Your part rides over a hook, latches under it, and at the next squeeze escapes below and returns behind it. It is one half of the lock in a surgical needle holder; the hook is on the opposite handle.

All sizes are from the floor of your part's seat, midway between its two pins, x toward the hook. The seat is 4.1 mm wide with two 1 mm pins at x ±2.7. The floor beyond x 8 is 0.9 mm higher.

The hook spans x 21 to 25. When the jaws have just shut, its crest is 5.3 mm off the seat and 1.05 mm beside the centre line, on the right as you look toward the hook with the seat below. From there its roof falls away, 35 degrees from upright, to a lip 6.1 mm off and 0.35 mm beside. The hook then comes up to 4 mm closer, and the handle behind it to 6.2 mm. Allow 0.8 mm of sideways give, and 7 N of pull when latched. Washed and steamed; 1,500 a year.

The working end is a flap 1.7 mm wide, leaning 40 degrees from upright. That is close to the slope of the hook's roof, so it slides down it instead of digging in. Its edge stands 5.5 mm off the seat: just beside the roof when the jaws shut, and still about 0.6 mm short of the other handle at full squeeze.

The flap is 3 mm long and reaches x 23, which gives 2 mm of overlap with the hook. The blade that carries it ends at x 20.6, short of the hook, so only the flap has to pass.

That blade is 0.3 mm thick to give sideways, and 2 mm high at its root to hold the pull: 7 N × 17 mm / 0.2 mm³ is about 600 MPa. Hardened 420 stainless takes that. The piece is laser cut and folded, and its foot is located on the pins by two 1.05 mm holes and brazed.

The part in CadQuery (millimetres):

```python
"""Catch lug."""

import math

import cadquery as cq

PAD_DEEP = 1.5
BRAZE = 0.05
REACH = 23
CATCH_DEEP, CATCH_T, CATCH_R = 2.4, 0.3, 0.45
FOOT, FOOT_HALF = 4, 1.5  # half its length, half its width
STUD_D, STUD_X = 1, 2.7  # two studs are left standing in the seat; they locate the foot, which is brazed down
BLADE_Y = 1.5  # the blades are folded up from their feet, not twisted
LUG_L = 3
LUG_KNEE = 3.75
LUG_LEAN, LUG_W = 40, 1.7
ROOT_R, THROAT_R, HEEL_GAP = 1, 0.55, 0.6  # round reliefs at foot and cam; gap between the blade's lower edge and the higher floor, at x 12
BLADE_LOW = CATCH_DEEP - PAD_DEEP + HEEL_GAP
BLADE_ROOT = [(FOOT, 2.9), (-FOOT, 1.4), (-FOOT, 0), (FOOT, 0), (FOOT, 1), (12, BLADE_LOW)]
LUG_SIDE = [*BLADE_ROOT, (20, 2), (20, 4.15), (20.6, 4.15), (REACH - LUG_L, 5.5), (13, 4.7)]
STUDS = [(-STUD_X, 0), (STUD_X, 0)]

OUTER_R = CATCH_R + CATCH_T
BEND_Y = BLADE_Y - CATCH_R - CATCH_T / 2  # both bends are centred here


def lug_point(radius, along):
    """A point on the tilted lug, at a radius from the bend's centre and a distance along from the bend."""
    lean = math.radians(LUG_LEAN)
    return (
        BEND_Y + radius * math.cos(lean) - along * math.sin(lean),
        LUG_KNEE + radius * math.sin(lean) + along * math.cos(lean),
    )


# The strip's section: foot, fold, blade, bend and tilted lug
strip = (
    cq.Workplane("YZ", origin=(-FOOT, 0, 0))
    .moveTo(-FOOT_HALF, 0)
    .lineTo(BEND_Y, 0)
    .tangentArcPoint((BEND_Y + OUTER_R, OUTER_R), relative=False)
    .lineTo(BEND_Y + OUTER_R, LUG_KNEE)
    .tangentArcPoint(lug_point(OUTER_R, 0), relative=False)
    .lineTo(*lug_point(OUTER_R, LUG_W))
    .lineTo(*lug_point(CATCH_R, LUG_W))
    .lineTo(*lug_point(CATCH_R, 0))
    .tangentArcPoint((BEND_Y + CATCH_R, LUG_KNEE), relative=False)
    .lineTo(BEND_Y + CATCH_R, OUTER_R)
    .tangentArcPoint((BEND_Y, CATCH_T), relative=False)
    .lineTo(-FOOT_HALF, CATCH_T)
    .close()
    .extrude(FOOT + REACH)
)

side_view = (
    cq.Workplane("XZ", origin=(0, 2 * BLADE_Y, 0))
    .polyline(LUG_SIDE)
    .close()
    .extrude(4 * BLADE_Y)
    .edges(cq.selectors.NearestToPointSelector((FOOT, 0, 1)))
    .fillet(ROOT_R)
    .edges(cq.selectors.NearestToPointSelector((20, 0, 4.15)))
    .fillet(THROAT_R)
)

cam = (
    cq.Workplane("YZ", origin=(REACH - LUG_L, 0, 0))
    .polyline([
        lug_point(OUTER_R, 0),
        lug_point(OUTER_R, LUG_W),
        lug_point(CATCH_R, LUG_W),
        lug_point(CATCH_R, 0),
    ])
    .close()
    .extrude(LUG_L)
)

stud_holes = cq.Workplane("XY").pushPoints(STUDS).circle((STUD_D + BRAZE) / 2).extrude(CATCH_T)

result = strip.intersect(side_view).union(cam).cut(stud_holes).mirror("XZ")
```
